At the lower end of an upside-down car damper, this part closes the rod guide and meets the bump stop.

- Guide: a flat face 39 mm across, with a central seal pocket 22 mm wide and 9.7 mm deep. A rod seal 5 mm high lies at the pocket's bottom and needs 0.5 to 1 mm of end play.
- The guide has four M3 threads on a 29 mm circle. Midway between them are four 4 mm holes for a peg socket, which must stay within reach.
- Rod: 14 mm, sliding through.
- A bought scraper, 14 x 20 x 4 mm, must sit here and face outward.
- Oil at 85 bar behind the seal.
- A foam stop, up to 30 mm across, presses on it with up to 3,400 N.
- On assembly it passes through 40 mm bushes.
- 800 a year, in damp air.

Two jobs share this piece: holding the seal in and taking the blow from the foam. It is turned from mild steel and zinc plated, as a 38 mm disc 3 mm thick with a 21.95 mm spigot.

The spigot enters the seal pocket by 4 mm and leaves 5.7 mm for the 5 mm seal. Oil at 85 bar on the seal's 226 mm² pushes with 1.9 kN, or 480 N for each of four M3 screws. The foam's load presses the disc onto the guide, so the screws don't feel it.

The scraper's pocket is 4.5 mm deep, which sinks it 0.5 mm below the face. That alone doesn't keep bare foam off it: the foam fits close round the rod, and at 3,400 N it bears at about 6 MPa and bulges into the recess, onto the scraper's lip. So the foam stop's designer is asked to bond a zinc-plated steel washer to its striking end, 30 mm across with a 15 mm bore and 1.5 mm thick, its edges rounded to spare the rod. The foam is to be 1.5 mm shorter to keep the stroke, and then squeezes about 1 mm less at full load. The washer lands on the flat face round the pocket's 21 mm mouth and stays 0.5 mm off the scraper. The plate mustn't be used with bare foam.

Above the pocket a 2.5 mm web with a 14.2 mm bore backs the seal closely. The screws are countersunk because the foam's washer lands on their heads. Four 4 mm holes let the peg socket through.

The part in FreeCAD (millimetres):

```python
"""Striker plate. The scraper lies sunk in its face, where the foam stop's washer bridges it."""

import math

import FreeCAD as App
import Part
from FreeCAD import Vector

EDGE = 0.5  # chamfer on turned edges
PLAY = 0.05  # running and slip fits, off the shaft
PEGS = 4
GUIDE_PEG_D = 4
SEAL_D = 22
STRIKER_D, STRIKER_T, STRIKER_SCREWS, STRIKER_R = 38, 3, 4, 14.5
GLAND_L, GLAND_BORE, SCRAPER_D, SCRAPER_H = 4, 14.2, 20, 4  # the striker plate's spigot backs the seal and holds the scraper
SCREW_HOLE = 3.4
SCREW_HEAD = 6.8


def polar(radius, start, count):
    angles = [math.radians(start + i * 360 / count) for i in range(count)]
    return [Vector(radius * math.cos(a), radius * math.sin(a), 0) for a in angles]


plate = Part.makeCylinder(STRIKER_D / 2, STRIKER_T)
plate = plate.fuse(Part.makeCylinder((SEAL_D - PLAY) / 2, GLAND_L, Vector(0, 0, STRIKER_T)))
plate = plate.cut(Part.makeCylinder(GLAND_BORE / 2, STRIKER_T + GLAND_L))
plate = plate.cut(Part.makeCylinder(SCRAPER_D / 2, SCRAPER_H + EDGE))
plate = plate.cut(Part.makeCone(SCRAPER_D / 2 + EDGE, SCRAPER_D / 2, EDGE))

for pos in polar(STRIKER_R, 0, STRIKER_SCREWS):
    plate = plate.cut(Part.makeCylinder(SCREW_HOLE / 2, STRIKER_T, pos))
    plate = plate.cut(Part.makeCone(SCREW_HEAD / 2, SCREW_HOLE / 2, (SCREW_HEAD - SCREW_HOLE) / 2, pos))
for pos in polar(STRIKER_R, 180 / PEGS, PEGS):
    plate = plate.cut(Part.makeCylinder(GUIDE_PEG_D / 2, STRIKER_T, pos))

result = plate.removeSplitter()
Part.show(result)
```
